Each side plate of a robot's upper arm needs a cover; on one side it keeps fingers and litter out of a belt drive, on the other it hides an encoder and its lead. Measured from the shoulder's axis, the plate's edge runs from a 35 mm radius about 73 mm to a 43 mm radius about the elbow at 465 mm, with M3 threads on the centre line at 225 and 345 mm in 6 mm of metal. The drive stands 14 mm off the plate, and the belt's outside runs at 39 mm radius round the elbow and the small pulley's rim at 24 mm round the 73 mm point. A joint 95 mm across sits on the shoulder's axis, and within 54 mm of that axis a fixed cowl begins 17.5 mm off the plate. Outdoors; 40 a year.

I want one part for both sides, so the belt side sets the depth and the shape is symmetrical about the centre line.

It is a shallow tray that follows the plate's edge, 16 mm high, which passes under the cowl; a disc over the elbow rises up to 1.5 mm more. The top is 1.6 mm thick and leaves 0.4 mm over the drive. The side wall is 1.8 mm and clears the belt by about 2 mm at the elbow.

Two posts stand between the belt's runs. The screw heads sit deep inside them, 6 mm above the plate, so M3 × 12 screws fill the plate's thread.

A 98 mm round cut makes room for the shoulder joint. That end stays open, so some dust can reach the belt. Posts and thin walls at 40 a year suit printed PA12, painted. The part is laid at 45° to fit corner to corner in the printer.

The model, in build123d:

```python
"""Upper cover."""

import math
from build123d import *

CLEAR = {2.5: 2.9, 3: 3.4, 4: 4.5, 5: 5.5, 6: 6.6}
RED_OD = 95
UPPER_ARM = 465
UPPER_COVER = 16
UPPER_R = 43
UPPER_WAIST = 35
UPPER_COVER_SCREWS = [(225, 0), (345, 0)]
BELT_PITCH = 5
BELT_TEETH = 195
PULLEY_TEETH = (28, 48)
UP = (Align.CENTER, Align.CENTER, Align.MIN)
Z = Vector(0, 0, 1)


def turned(*profile):
    """A solid of revolution about z, from (radius, z) corners."""
    with BuildPart() as solid:
        with BuildSketch(Plane.XZ):
            Polygon(*profile, align=None)
        revolve(axis=Axis.Z)
    return solid.part


def link_outline(start, start_r, end, end_r):
    """Two circles on the x axis and their common tangents."""
    slant = math.asin((start_r - end_r) / (end - start))
    a, b = [(x + r * math.sin(slant), r * math.cos(slant)) for x, r in ((start, start_r), (end, end_r))]
    with BuildSketch() as outline:
        with BuildLine():
            Line(a, b)
            ThreePointArc(b, (end + end_r, 0), (b[0], -b[1]))
            Line((b[0], -b[1]), (a[0], -a[1]))
            ThreePointArc((a[0], -a[1]), (start - start_r, 0), a)
        make_face()
    return outline.sketch


def belt_centres():
    """The distance between the elbow's pulleys that the belt's length gives."""
    (r1, r2), span = [n * BELT_PITCH / math.tau for n in PULLEY_TEETH], 400
    for _ in range(8):
        slant = math.asin((r1 - r2) / span)
        span = (BELT_PITCH * BELT_TEETH - r1 * (math.pi + 2 * slant) - r2 * (math.pi - 2 * slant)) / (2 * math.cos(slant))
    return span


ELBOW_MOTOR_S = UPPER_ARM - belt_centres()


def upper_outline(inset=0.0):
    return link_outline(ELBOW_MOTOR_S, UPPER_WAIST - inset, UPPER_ARM, UPPER_R - inset)


def cover_posts(points, height, seat):
    """Posts inside a cover, and the counterbored holes to take out of them."""
    with BuildPart() as posts:
        with Locations(*points):
            Cylinder(4.8, height - 0.5, align=UP)
    with BuildPart() as bores:
        with Locations(*[(x, y, seat) for x, y in points]):
            Cylinder(CLEAR[3] / 2, 2 * seat + 2)
            Cylinder(3.1, height + 3, align=UP)
    return posts.part, bores.part


ASLANT = Rot(0, 0, 45)


def aslant(part):
    """A long cover, laid corner to corner in the printer's room."""
    with BuildPart() as laid:
        with Locations(ASLANT):
            add(part)
    return laid.part


posts, bores = cover_posts(UPPER_COVER_SCREWS, UPPER_COVER, 6)
with BuildPart() as cover:
    extrude(upper_outline(), amount=UPPER_COVER, dir=Z)
    chamfer(cover.edges().group_by(Axis.Z)[-1], 1.6)
    extrude(upper_outline(1.8), amount=UPPER_COVER - 1.6, dir=Z, mode=Mode.SUBTRACT)
    with Locations((UPPER_ARM, 0, UPPER_COVER)):
        add(turned((0, 0), (38, 0), (36.5, 1.5), (31, 1.5), (30.5, 0.7), (0, 0.7)))
    Cylinder(RED_OD / 2 + 1.5, 60, mode=Mode.SUBTRACT)
    add(posts)
    add(bores, mode=Mode.SUBTRACT)

result = aslant(cover.part)
```
